- Left half of the gearbox in a walking toy. It holds the motor and gears, and carries the rod that both legs hang on.
- Datum: crank axis on the parting plane; x outward, y back, z up.
- Motor: axis z 40, x −5.1 to 19.9, 20.1 deep and 15.1 high, with a 10 mm tail boss and two tags behind.
- Three 2 mm gear pins at z 10, 20 and 30, ending at x 8.5.
- Crank shaft: 3.3 journal, with a 7.8 collar at x 11 to 12.2. Crank starts at x 15.3.
- Leg rod: 6 mm at z −24, with an 8 × 2 collar at its middle. Link rod: 4 mm at z −24, y 11, with a 5.4 × 2 collar.
- Pelvis wall from x 15.35, with a 9.7 opening round the leg rod.
- An arm link at x 22.7, y 8.5, z 39 must not slide in more than 2 mm.
- Four 0.9 mm leads pass down the flank, forward of that link.
- 55 mN m at the crank; 375 N on one leg at x 28 in a fall.
- 100,000 a year.

All the shafts lie along x, so I mould the half in ABS and let the mould open that way. Every bearing is then formed by one core, which keeps the gear centres true.

The outer wall is at x 15, just inside the crank. Only the motor needs more, so its housing bulges to x 21.5. That end face also stops the arm link after 1.2 mm. The tail has a window for the motor's boss and tags.

Bosses with 2.03 mm bores take the gear pins. They are long, so they are cored from outside to avoid sinks. The crank shaft runs in a 3.45 mm bore.

The leg rod's boss is 9.6 mm across and reaches x 16.8, through the pelvis wall, so a fall passes from the rod through this boss straight into the body shell. Pockets at the parting shut in both rods' collars, so neither can slide. Three screw bosses have spigots that align the halves, and two small walls on the flank grip the leads. Their gap is 0.7 mm at the flank and, with the draft, 0.82 mm at its open end, so a 0.9 mm lead is squeezed by 0.2 to 0.08 mm. Walls set a lead's width apart at their root would leave 0.93 mm at the flank and 1.05 mm at the end, and a lead could slip out and reach the arm link.

The part in FreeCAD (millimetres):

```python
"""Gearbox left. The axes run as in the brief, but z 0 lies 46 below the crank axis."""

import math
import FreeCAD as App
import Part
from FreeCAD import Vector


def rect(u0, u1, v0, v1, r=0.0):
    return [(u0, v0, r), (u1, v0, r), (u1, v1, r), (u0, v1, r)]


def flipped(corners):
    """The outline on the other side of u = 0."""
    return [(-c[0], *c[1:]) for c in corners]


def paired(corners):
    """A whole outline from its half at u >= 0."""
    return [*corners, *(c for c in flipped(corners)[::-1] if c[0])]


def polar(r, degrees):
    return r * math.cos(math.radians(degrees)), r * math.sin(math.radians(degrees))


WALL = 1.5
RIB = 1.2
RIB_DRAFT = 0.6  # degrees, on this part's skin, ribs, bosses and bores
FIT = 0.1  # between mouldings that stand
FAR = 45.0  # takes a cut or a rib through any wall
PILOT_D, BOSS_D = 2.1, 5.5
SPIGOT = 1.0  # each boss reaches this far into the other half and locates it
HIP_Z = 22.0
CRANK_Z = 46.0
LINK_Y = 11.0  # the link rod lies this far behind the leg rod
PIN_D = 2.0
HIP_ROD_D = 6.0
HIP_COLLAR_D = 8.0
LINK_ROD_D = 4.0
LINK_COLLAR_D = 5.4
ROD_COLLAR_T, HIP_BOSS_D = 2.0, 9.6  # the rods' collars are shut in the gearbox, and its hip bosses in the pelvis
PELVIS_HALF = 16.8
CASE_HALF = 15.0
CASE_Y = 10.2
CASE_TOP_Y = 11.9
ROD_PLAY = 0.15
MODULE = 0.5
PINION_TEETH = 10
WHEEL_TEETH = 30
CENTRES = MODULE * (PINION_TEETH + WHEEL_TEETH) / 2
THIRD_Z, SECOND_Z, FIRST_Z, MOTOR_Z = (CRANK_Z + k * CENTRES for k in (1, 2, 3, 4))
WHEEL_W = 2.6
PINION_W = 3.5
GEAR_PIN_L = 24.0
GEAR_PIN_X = -15.5
SECOND_X, THIRD_X = (WALL + 0.3 - CASE_HALF + k * PINION_W for k in (1, 2))  # where each gear's wheel starts
OUTPUT_X = 1.2
THIRD_END = OUTPUT_X + WHEEL_W + 0.8
SHAFT_COLLAR_X = 11.0
SHAFT_COLLAR_T = 1.2
SHAFT_JOURNAL_D = 3.3
MOTOR_X, MOTOR_L, MOTOR_W, MOTOR_H = SECOND_X + WHEEL_W + 2, 25.0, 20.1, 15.1  # FA-130
MOTOR_TAIL_D = 10.0
MOTOR_TAG = (2.5, 6.2)
CASE_SCREWS = [(-11.4, FIRST_Z - CENTRES / 2), (11.4, FIRST_Z - CENTRES / 2), (0, 32.4)]
CASE_FOOT = [(-5.2, 26, 3), (-5.2, HIP_Z - 5.2, 5), (LINK_Y + 3.9, HIP_Z - 5.2, 4.5), (LINK_Y + 3.9, 27, 3)]
CASE_SIDE = [(CASE_Y, 34, 3), (CASE_Y, 64, 1), (15.3, 68, 3), (15.3, 74, 3), (CASE_TOP_Y, 78, 1), (CASE_TOP_Y, MOTOR_Z + 9.4, 5)]
CASE = [*CASE_FOOT, *paired(CASE_SIDE)]
CASE_CLIP, CASE_CLIP_X = (-10.6, 76.0), 20.6  # a slot on each side holds the leads forward of the links
CLIP_GAP = 0.67  # at the slot's root, inside the wall; the draft makes it 0.7 at the flank and 0.82 at its open end, to grip 0.9 leads


def spot(u, v, w):
    """The point at (u, v) across the x axis and w along it."""
    return Vector(w, u, v)


def lean(length, degrees=RIB_DRAFT):
    return abs(length) * math.tan(math.radians(degrees))


def shrunk(corners, inset):
    """The outline moved inward, its arcs on the same centres."""
    points = [complex(*c[:2]) for c in corners]
    turn = math.copysign(1, sum((a.conjugate() * b).imag for a, b in zip(points, points[1:] + points[:1])))
    moved = []
    for a, b, c, corner in zip(points[-1:] + points[:-1], points, points[1:] + points[:1], corners):
        p, q = (b - a) / abs(b - a), (c - b) / abs(c - b)
        at = b + 1j * turn * (p + q) * inset / (1 + (p.conjugate() * q).real)
        r = corner[2] if len(corner) > 2 else 0
        moved.append((at.real, at.imag, r and max(r - inset * math.copysign(1, turn * (p.conjugate() * q).imag), 0.2)))
    return moved


def loop(corners, place):
    """The closed wire of an outline; place puts (u, v) in space."""
    points, bends, edges = [place(*c[:2]) for c in corners], [], []
    for a, b, c, corner in zip(points[-1:] + points[:-1], points, points[1:] + points[:1], corners):
        p, q, r = (a - b).normalize(), (c - b).normalize(), corner[2] if len(corner) > 2 else 0
        if r:
            half = math.acos(max(p.dot(q), -1)) / 2
            middle = (p + q).normalize()
            bends.append((b + p * (r / math.tan(half)), b + middle * (r / math.sin(half) - r), b + q * (r / math.tan(half))))
        else:
            bends.append((b, b))
    for bend, following in zip(bends, bends[1:] + bends[:1]):
        if len(bend) == 3:
            edges.append(Part.Arc(*bend).toShape())
        if (following[0] - bend[-1]).Length > 1e-5:
            edges.append(Part.LineSegment(bend[-1], following[0]).toShape())
    return Part.Wire(edges)


def stack(*levels):
    """A ruled loft through levels (w, outline)."""
    return Part.makeLoft([loop(corners, lambda u, v: spot(u, v, w)) for w, corners in levels], True, True)


def prism(corners, w0, w1, inset=0.0, draft=RIB_DRAFT, edge=0.0):
    """An outline extruded from w0 to w1, narrowing by the draft (a negative one widens), its far edge bevelled."""
    if not draft and not edge:
        return Part.Face(loop(shrunk(corners, inset), lambda u, v: spot(u, v, w0))).extrude(spot(0, 0, w1 - w0))
    top = inset + lean(w1 - w0, draft)
    bevel = [(w1 - math.copysign(edge, w1 - w0), shrunk(corners, top))] if edge else []
    return stack((w0, shrunk(corners, inset)), *bevel, (w1, shrunk(corners, top + edge)))


def rib(corners, tip, root):
    """A rib, or a cut that opens toward root: the outline is its size at the tip."""
    return prism(corners, tip, root, draft=-RIB_DRAFT)


def turned(at, profile):
    """A profile (r, w) revolved about the axis through at."""
    section = Part.Face(loop(profile, lambda r, w: spot(at[0] + 0.8 * r, at[1] + 0.6 * r, w)))
    solid = section.revolve(spot(*at, 0), spot(0, 0, 1), 360)
    if solid.Volume < 0:
        solid.reverse()
    return solid


def rod(at, d, w0, w1, draft=0.0, hole=0.0, edge=0.0):
    """A pin or tube, d across at w0 and growing by the draft toward w1; edge is a lead-in at w0."""
    tip = [(d / 2 - edge, w0), (d / 2, w0 + math.copysign(edge, w1 - w0))] if edge else [(d / 2, w0)]
    return turned(at, [(hole / 2, w0), *tip, (d / 2 + lean(w1 - w0, draft), w1), (hole / 2, w1)])


def bore(at, d, mouth, floor):
    """A cored hole, d across at its floor and drafted toward its mouth."""
    return rod(at, d, floor, mouth, RIB_DRAFT)


def boss(at, tip, root, d=BOSS_D, hole=PILOT_D):
    """A drafted tube: d across with that hole at its tip."""
    return turned(at, [(hole / 2, tip), (d / 2, tip), (d / 2 + lean(root - tip), root), (hole / 2 - lean(root - tip), root)])


def tie(at, way, half=2.3):
    """Joins the boss at that site to the wall close beside it, toward the angle way."""
    along, beside = complex(*polar(1, way)), complex(*polar(1, way + 90))
    corners = [complex(*at) + along * a + beside * b for a, b in ((1.7, -half + 0.4), (2.3, -half), (6, -half), (6, half), (2.3, half), (1.7, half - 0.4))]
    return rib([(c.real, c.imag) for c in corners], 0.5, FAR)


def motor_section(x, grown=0.0):
    """The can: a circle with two flats."""
    r, h = MOTOR_W / 2 + grown, MOTOR_H / 2 + grown
    c = math.sqrt(r**2 - h**2)
    a, b = Vector(x, -c, MOTOR_Z - h), Vector(x, c, MOTOR_Z - h)
    d, e = Vector(x, c, MOTOR_Z + h), Vector(x, -c, MOTOR_Z + h)
    return Part.Wire([
        Part.LineSegment(a, b).toShape(),
        Part.Arc(b, Vector(x, r, MOTOR_Z), d).toShape(),
        Part.LineSegment(d, e).toShape(),
        Part.Arc(e, Vector(x, -r, MOTOR_Z), a).toShape(),
    ])


def motor_pocket(grown, x0, x1):
    """The can's shape, that much larger at x0 and drafted toward x1."""
    return Part.makeLoft([motor_section(x0, grown), motor_section(x1, grown + lean(x1 - x0))], True, True)


def case_skin(inset=0.0):
    skin = prism(CASE, -inset / 3, CASE_HALF - inset, inset, RIB_DRAFT, 0 if inset else 0.7)
    return skin.fuse(motor_pocket(FIT + WALL - inset, MOTOR_X + MOTOR_L + FIT + WALL - inset, CASE_HALF - 3))


def motor_tail_window():
    x, (y, z) = MOTOR_X + MOTOR_L, MOTOR_TAG
    return rod((0, MOTOR_Z), MOTOR_TAIL_D + FIT, x - 1, FAR).fuse(prism(rect(-y - 1.6, y + 1.6, MOTOR_Z, MOTOR_Z + z + 0.8), x - 1, FAR, draft=0))


def case_cores():
    """Core out the left half's long bosses from the outside."""
    return [bore((0, z), 1.6, CASE_HALF + 1, GEAR_PIN_X + GEAR_PIN_L + 0.3 + WALL) for z in (THIRD_Z, SECOND_Z, FIRST_Z)]


wall, shaft = CASE_HALF - WALL, (0, CRANK_Z)
y, z = CASE_CLIP
clips = [prism(rect(y + way * (CLIP_GAP + RIB) / 2 - RIB / 2, y + way * (CLIP_GAP + RIB) / 2 + RIB / 2, z - 1.2, z + 1.2), wall, CASE_CLIP_X) for way in (-1, 1)]
case = case_skin().fuse([rod((0, HIP_Z), HIP_BOSS_D, PELVIS_HALF, wall, edge=0.3), *clips])

# what is kept stays in the room as its ribs and bosses
hip, rear = HIP_ROD_D / 2 + WALL + FIT, LINK_ROD_D / 2 + WALL
kept = [rib(corners, -1, FAR) for corners in (rect(-10, hip, 10, HIP_Z + hip, hip - FIT), rect(LINK_Y - rear, 20, 10, HIP_Z + rear, rear - FIT))]
kept += [tie(at, 90 - math.copysign(way, at[0]), 3) for at in CASE_SCREWS[:2] for way in (70, 135)]
kept += [boss(at, -SPIGOT, FAR) for at in CASE_SCREWS]
kept.append(rod(shaft, SHAFT_JOURNAL_D + 3, SHAFT_COLLAR_X + SHAFT_COLLAR_T + 0.3, FAR, RIB_DRAFT))
case = case.cut(case_skin(WALL).cut(kept))

tips = {THIRD_Z: THIRD_END + 0.3, SECOND_Z: THIRD_X + WHEEL_W + 0.3, FIRST_Z: SECOND_X + WHEEL_W + 0.3}
case = case.fuse([rod((0, z), PIN_D + 2.3, x, wall + 0.2, RIB_DRAFT) for z, x in tips.items()])
pin_holes = [bore((0, z), PIN_D + 0.03, x - 1, GEAR_PIN_X + GEAR_PIN_L + 0.3) for z, x in tips.items()]
case = case.cut([*pin_holes, motor_tail_window(), *case_cores()])

case = case.cut(bore(shaft, SHAFT_JOURNAL_D + ROD_PLAY, 0, CASE_HALF + 0.1))
for y, d, collar in ((0, HIP_ROD_D + 0.08, HIP_COLLAR_D), (LINK_Y, LINK_ROD_D + 0.03, LINK_COLLAR_D)):
    case = case.cut([bore((y, HIP_Z), d, 0, PELVIS_HALF + 0.1), rod((y, HIP_Z), collar + 0.3, -1, ROD_COLLAR_T / 2 + FIT)])

# spigots finish the bosses at the parting
case = case.fuse([rod(at, BOSS_D - FIT / 2, -SPIGOT, 0, hole=PILOT_D, edge=0.3) for at in CASE_SCREWS])

result = case.removeSplitter()
Part.show(result)
```
